Two air valves and one rod seal in a pipette controller use the same sealing part, 150,000 pieces a year in all. It lies in a 10.5 mm bore on a ledge, the datum, with a 5 mm hole in the ledge that is free for at least 2.3 mm down; a ring-shaped ridge 9.1 mm across clamps it to 1.6 mm height. A valve head with a 5.6 mm bead lands on its upper face under a spring of 3.1 N, and the rod below the head, 2.85 to 3.1 mm thick where it is sealed, slides 4.7 mm through it without grease. A V-shaped notch along the rod, which starts 3.1 mm below the bead's crest and deepens away from the head, meters the air under the lip: the more the head lifts, the wider the way, up to 0.6 mm². The suction valve's rod runs on through the rod seal. The seal must hold 10 kPa of suction between 0 and 35 °C and drag far less than the spring pushes.

Two seals are wanted in one piece: a face for the bead and a grip on the moving rod. Silicone of 50 Shore A is soft enough for a light spring to seal and stays so in the cold.

The disc is 10.2 mm across and 2 mm thick, so the ridge squeezes it by 20%. The bead lands outside the 5 mm hole, where the ledge backs the rubber.

Toward the rod the disc runs into a conical lip, 2 mm long with a 0.55 mm wall. Its 2.6 mm opening stretches by 10 to 19% on the rod. A thin lip follows the rod with little force; the estimate is under 1 N of grip, to be tested dry. The suction valve's rod drags in two lips, by estimate 1.4 N together, which leaves 1.7 N of the spring's 3.1 N on the bead; 10 kPa over the bead's 5.6 mm lifts the head with only 0.25 N. At 4.7 mm across its root the lip hangs free in the hole, so the clamping hardly reaches it.

The mould parts at the rim and at the lip's end, which keeps flash off face and bore.

The part in CadQuery (millimetres):

```python
"""Valve seat. A flat face for the stem's bead, and a thin conical lip round its rod. A third copy seals the suction stem's rod against the room"""

import cadquery as cq

PLAY = 0.1
SEAT_D = 10.2
SEAT_T = 2
SEAT_BORE, SEAT_ROOT, SEAT_LIP, SEAT_WALL = 2.6, 3.6, 2, 0.55  # the lip grips the rod with 0.6 to 0.9 N, clamped or not, and runs dry


bore, root = SEAT_BORE / 2, SEAT_ROOT / 2
seat = (
    cq.Workplane("XZ")
    .polyline([
        (bore, -SEAT_LIP), (bore + SEAT_WALL, -SEAT_LIP), (root + SEAT_WALL, 0), (SEAT_D / 2, 0), (SEAT_D / 2, SEAT_T),
        (root + 3 * PLAY, SEAT_T), (root, 0), (bore, 0.4 - SEAT_LIP),
    ])
    .close()
    .revolve(360, (0, 0, 0), (0, 1, 0))
)

result = seat
```
